At the end of a servo's lead, three crimped socket contacts need an insulating housing that plugs on a receiver's row of 0.64 mm square pins at 2.54 mm. The receiver's bay takes a body 7.9 wide and 2.6 thick, and its keyway, on the signal side and flush with one broad face, a fin 1.0 high and 0.9 thick, which must engage before the pins touch. Each contact is 10.6 mm long with a front box of 1.35 x 1.15 x 5.4; a lance 0.8 wide rises 0.4 from its top and ends 4.6 behind its front. Contacts go in from the back, must lock by themselves and carry 0.85 A. The plug is pulled by hand, often by the wires, and 200,000 are needed a year.

PA6 bends without breaking, so each lock can be a tongue of the housing itself. It lies in a window in the roof, 3 mm long and 0.8 wide, with its free end toward the nose. The contact's lance lifts it and passes, and the tongue drops behind it with 0.2 mm of play. A pull on the wire then pushes along the tongue. A groove under its root lets the lance by and runs out as a ramp, so the tongue is lifted near its tip, where it bends most easily.

The ways are 1.45 x 1.25, which is 0.1 over the contacts, and end at a 1.2 mm front wall. Through that, 0.8 mm holes with 1.3 mm funnels guide the pins.

The fin starts at the nose and runs 8.3 mm back, so a reversed plug stops before any pin reaches a contact. Overall length is 13 mm. One slide from the back and one from the nose form ways and funnels.

The model, in CadQuery:

```python
"""Plug housing. x runs from the nose to the back, the ground way lies at +y and the latches at +z."""

import math
import cadquery as cq

DRAFT = 0.5
WAY_PITCH = 2.54
PLUG_L, PLUG_W, PLUG_T, PLUG_NOSE = 13, 7.9, 2.6, (1.2, 0.7)
PLUG_KEY_L, PLUG_KEY_H, PLUG_KEY_T = 8.3, 1, 0.9  # a fin from the nose along the signal side, which meets the keyway before the pins touch
PLUG_LUG_L, PLUG_LUG_H = 1.4, 1.4  # in line with the fin, at the back
PLUG_WAY = (1.45, 1.25)
PLUG_PIN_HOLE, PLUG_MOUTH = 0.8, 1.3
PLUG_WINDOW_X, PLUG_LATCH_X, PLUG_ROOT_X, PLUG_LATCH_W = 4.4, 6, 9, 0.8
PLUG_GROOVE_W, PLUG_GROOVE_Z = 1.1, 0.9  # the lance's way in: its width, and its top under the latch's root
LEAN = math.tan(math.radians(DRAFT))


def plug_ways():
    """The three contact ways, from the front wall to the open back."""
    wide, high = PLUG_WAY
    length = PLUG_L - PLUG_NOSE[0]
    grow = 2 * LEAN * length
    # A groove takes each lance past the latch's root and runs out as a ramp, so that the latch is lifted near its tip
    stations = ((PLUG_LATCH_X, high / 2), (PLUG_ROOT_X, PLUG_GROOVE_Z), (PLUG_L, PLUG_GROOVE_Z + LEAN * (PLUG_L - PLUG_ROOT_X)))
    ways = cq.Workplane("YZ")
    for y in (-WAY_PITCH, 0, WAY_PITCH):
        way = (
            cq.Workplane("YZ", origin=(PLUG_NOSE[0], y, 0))
            .rect(wide, high)
            .workplane(offset=length)
            .rect(wide + grow, high + grow)
            .loft(ruled=True)
        )
        sections = [
            cq.Workplane("YZ", origin=(x, y, top / 2))
            .rect(PLUG_GROOVE_W + 2 * LEAN * (x - PLUG_LATCH_X), top)
            .val()
            for x, top in stations
        ]
        groove = cq.Workplane(obj=cq.Solid.makeLoft(sections, True))
        ways = ways.union(way.union(groove))
    return ways


def plug_pin_holes():
    """The receiver's pins enter through three funnels."""
    funnels = (
        cq.Workplane("YZ")
        .rarray(WAY_PITCH, 1, 3, 1)
        .rect(PLUG_MOUTH, PLUG_MOUTH)
        .extrude((PLUG_MOUTH - PLUG_PIN_HOLE) / 2, taper=45)
    )
    holes = (
        cq.Workplane("YZ")
        .rarray(WAY_PITCH, 1, 3, 1)
        .rect(PLUG_PIN_HOLE, PLUG_PIN_HOLE)
        .extrude(PLUG_NOSE[0])
    )
    return funnels.union(holes)


def plug_windows():
    """The windows over the ways, each with its latch left standing."""
    windows = (
        cq.Workplane("XY")
        .center((PLUG_WINDOW_X + PLUG_ROOT_X) / 2, 0)
        .rarray(1, WAY_PITCH, 1, 3)
        .rect(PLUG_ROOT_X - PLUG_WINDOW_X, PLUG_WAY[0])
        .extrude(PLUG_T)
    )
    latches = (
        cq.Workplane("XY")
        .center((PLUG_LATCH_X + PLUG_ROOT_X) / 2, 0)
        .rarray(1, WAY_PITCH, 1, 3)
        .rect(PLUG_ROOT_X - PLUG_LATCH_X, PLUG_LATCH_W)
        .extrude(PLUG_T)
    )
    return windows.cut(latches)


side, (nose_l, nose_w) = -PLUG_W / 2, PLUG_NOSE
body = (
    cq.Workplane("XY")
    .polyline([
        (0, side + nose_w), (nose_l, side), (PLUG_L, side),
        (PLUG_L, -side), (nose_l, -side), (0, -side - nose_w),
    ])
    .close()
    .extrude(PLUG_T / 2, both=True)
)
key = (
    cq.Workplane("XY", origin=(0, 0, PLUG_T / 2))
    .polyline([
        (0, side + nose_w), (nose_l, side - PLUG_KEY_H), (PLUG_KEY_L - PLUG_KEY_H, side - PLUG_KEY_H),
        (PLUG_KEY_L, side), (nose_l, side),
    ])
    .close()
    .extrude(-PLUG_KEY_T)
)
lug = (
    cq.Workplane("XY", origin=(0, 0, PLUG_T / 2))
    .center(PLUG_L - PLUG_LUG_L / 2, side - PLUG_LUG_H / 2)
    .rect(PLUG_LUG_L, PLUG_LUG_H)
    .extrude(-PLUG_KEY_T)
)

result = (
    body.union(key)
    .union(lug)
    .cut(plug_ways())
    .cut(plug_pin_holes())
    .cut(plug_windows())
)
```
